Three of these go in every pump, 15,000 a year. Each links a crank eccentric to a plunger guide, 50 mm from centre to centre.

At the crank: eccentric 40 mm across, 15 mm wide, 5 mm off the shaft's axis. A separate cap closes the big end. It has lips 58 mm apart that reach 1.5 mm past the parting, and two M5 screws, 24.5 mm either side of the centre, that enter the rod by 8 mm.

At the guide: a 12 mm pin across a pocket 12.4 mm wide and 19.6 mm high. The pocket's floor is 10 mm beyond the pin's centre, and its mouth 10 mm before it.

The rod pushes with 4.33 kN once a turn at 1,750 rpm and pulls only lightly. Oil reaches it by splash.

The main load is a push, and the pressures are modest. The big end, 14 mm wide, sees 4.33 kN / (40 x 14) = 7.7 MPa; the eye, 12 mm wide, sees 30 MPa. Die-cast A380 can run directly on the steel at both ends, so there are no bushes.

The shank is 8 mm thick, recessed 2 mm on each side to leave a 4 mm web between ribs. Its slimmest recessed section carries about 50 MPa.

The eye is 18 mm across and has 1 mm to spare before the pocket's floor. A 3 mm hole through its top and bottom lets in oil.

The rod is milled to 57.95 mm across the parting, so the cap's lips locate it with 0.05 mm of play. The big end is bored to 40.05 mm with the cap screwed on, and the two stay a pair. For boring, the cap is pushed over until its lip on one side touches the rod, and that side is marked on both. It must go back the same way round and pushed the same way: against the other lip it would sit 0.05 mm aside and take up all the play on the eccentric. The M5 threads are 9.5 mm deep.

The part in OpenSCAD (millimetres):

```openscad
// Connecting rod. The cap's lips slip over the two rebates; the big end is
// bored with the cap screwed on, and the two stay a pair.

$fn = 96;

ROD_L = 50;
M5 = [5, 0.8, 4.2];
STOCK = 0.5;
ECCENTRIC_D = 40;
PIN_D = 12;
PLAY = 0.05;
ROD_W = 14;
ROD_RING_D = 49;
ROD_SCREW_Y = 24.5;
ROD_LUG = 13;
EYE_D = 18;
EYE_W = 12;
OIL_HOLE = 3;
LUG_W = 8.6;
LUG_END = 31;
REGISTER_Y = 29;
REGISTER_H = 1.5;
ROD_TAP = [9.5, 14.5];
TONGUE_Y = REGISTER_Y - PLAY / 2;

eps = 0.01;

// A convex outline at z = 0, drawn in by the draft angle over h each way.
module drafted(h, taper) {
    hull() {
        linear_extrude(eps, center = true) children();
        for (side = [-1, 1])
            translate([0, 0, side * (h - eps / 2)])
                linear_extrude(eps, center = true)
                    offset(delta = -h * tan(taper)) children();
    }
}

// The big end as cast, with its lugs.
module big_end(lug) {
    drafted(ROD_W / 2, 1.5) circle(d = ROD_RING_D, $fn = 192);
    drafted(LUG_W / 2, 1.5) square([2 * lug, 2 * LUG_END], center = true);
}

module shank() {
    drafted(4, 1.5)
        polygon([[18, -9], [ROD_L - 4, -6], [ROD_L - 4, 6], [18, 9]]);
}

module eye() {
    r = EYE_D / 2;
    h = EYE_W / 2;
    translate([ROD_L, 0, 0])
        rotate_extrude()
            intersection() {
                offset(r = 2) offset(delta = -2)
                    polygon([
                        [-r + 0.15, -h], [r - 0.15, -h], [r, 0],
                        [r - 0.15, h], [-r + 0.15, h], [-r, 0]
                    ]);
                translate([0, -h - 1]) square([r + 1, 2 * h + 2]);
            }
}

module web() {
    translate([0, 0, -4])
        drafted(2, 8)
            polygon([[26.5, -4.5], [ROD_L - 11, -3], [ROD_L - 11, 3], [26.5, 4.5]]);
}

module rod_casting() {
    difference() {
        union() {
            big_end(ROD_LUG);
            shank();
            eye();
        }
        web();
        mirror([0, 0, 1]) web();
    }
}

// parted at x = 0
module beyond() {
    translate([-50, 0, 0]) cube(100, center = true);
}

module rebates() {
    for (side = [-1, 1])
        translate([0, side * (TONGUE_Y + 5), 0])
            cube([2 * (REGISTER_H + STOCK), 10, ROD_W], center = true);
}

module big_bore() {
    cylinder(d = ECCENTRIC_D + PLAY, h = 30, center = true, $fn = 192);
}

module pin_bore() {
    translate([ROD_L, 0, 0])
        cylinder(d = PIN_D + PLAY, h = 30, center = true);
}

module oil_hole() {
    translate([ROD_L, 0, 0])
        rotate([90, 0, 0])
            cylinder(d = OIL_HOLE, h = 30, center = true);
}

module screw_holes(d, depth) {
    for (y = [-ROD_SCREW_Y, ROD_SCREW_Y])
        translate([-eps, y, 0])
            rotate([0, 90, 0])
                cylinder(d = d, h = depth + eps);
}

difference() {
    rod_casting();
    beyond();
    rebates();
    big_bore();
    pin_bore();
    oil_hole();
    screw_holes(M5[0], ROD_TAP[0]); // threads
    screw_holes(M5[2], ROD_TAP[1]); // tap drills
}
```
